Thin plastic skirts hang round the foot of a robot, and these brackets hold them to its steel deck. Measure from the skirt's flat inner face and from the deck's underside. The deck's edge is 15.5 mm in from the skirt. An M4 thread through the 4 mm deck waits 33.5 mm in, reached from below. The skirt's inner face is flat to about 108 mm down. It is 2.5 mm ABS, and no fastener may show outside. People kick it: take 150 N inward, 93 mm below the deck, and assume that one bracket gets it all. Skirts come off now and then for service. The robot has ten of these, which makes 4,000 a year.

The kick decides the thickness. 150 N at 93 mm gives 14 N m at the bend. A strip 30 mm wide and 4 mm thick has a modulus of 80 mm³ and sees 174 MPa, and 208 beside the screw's hole, below the 235 of S235 steel. At 3 mm it would see 310 and stay bent.

It is a plain angle, cut by laser, bent once and powder-coated. The leg runs 98 mm down, past the height of the kick, and is bonded to the skirt, so nothing shows outside and the thin ABS is backed by steel where a foot lands.

The top flange lies under the deck and reaches 57.5 mm in, 24 mm beyond the screw. A kick levers on that end and pulls the M4 screw with about 580 N. The hole is 4.8 mm, which leaves some play to line the skirt up. Free corners are rounded to 5 mm.

CAD program (CadQuery, mm):

```python
"""Skirt hanger. Bonded inside a skirt down to its foot, and screwed to the deck from below.

y runs inward from the skirt's outer face, so its inner face lies at y = 2.5; z = 0 is the deck's underside.
"""

import cadquery as cq

COARSE_M4 = 4.8
SKIRT_WALL = 2.5
HANGER, HANGER_SCREW = (30, 60, 98), 36  # skirt hangers: wide, deep from the skirt's outer face, high; their screw from that outer face
FRAME_T = 4

wide, deep, high = HANGER
inner = SKIRT_WALL + FRAME_T
hanger = (
    cq.Workplane("YZ")
    .polyline([
        (deep, 0), (SKIRT_WALL, 0), (SKIRT_WALL, -high),
        (inner, -high), (inner, -FRAME_T), (deep, -FRAME_T),
    ])
    .close()
    .extrude(wide / 2, both=True)
)

# the bend, on an inside radius of the sheet's thickness
hanger = hanger.edges(cq.selectors.NearestToPointSelector((0, inner, -FRAME_T))).fillet(FRAME_T)
hanger = hanger.edges(cq.selectors.NearestToPointSelector((0, SKIRT_WALL, 0))).fillet(2 * FRAME_T)

# the corners of both free ends
hanger = hanger.edges("(|Y and <Z) or (|Z and >Y)").fillet(5)

result = (
    hanger.faces(">Z")
    .workplane(origin=(0, HANGER_SCREW, 0))
    .hole(COARSE_M4, FRAME_T)
)
```
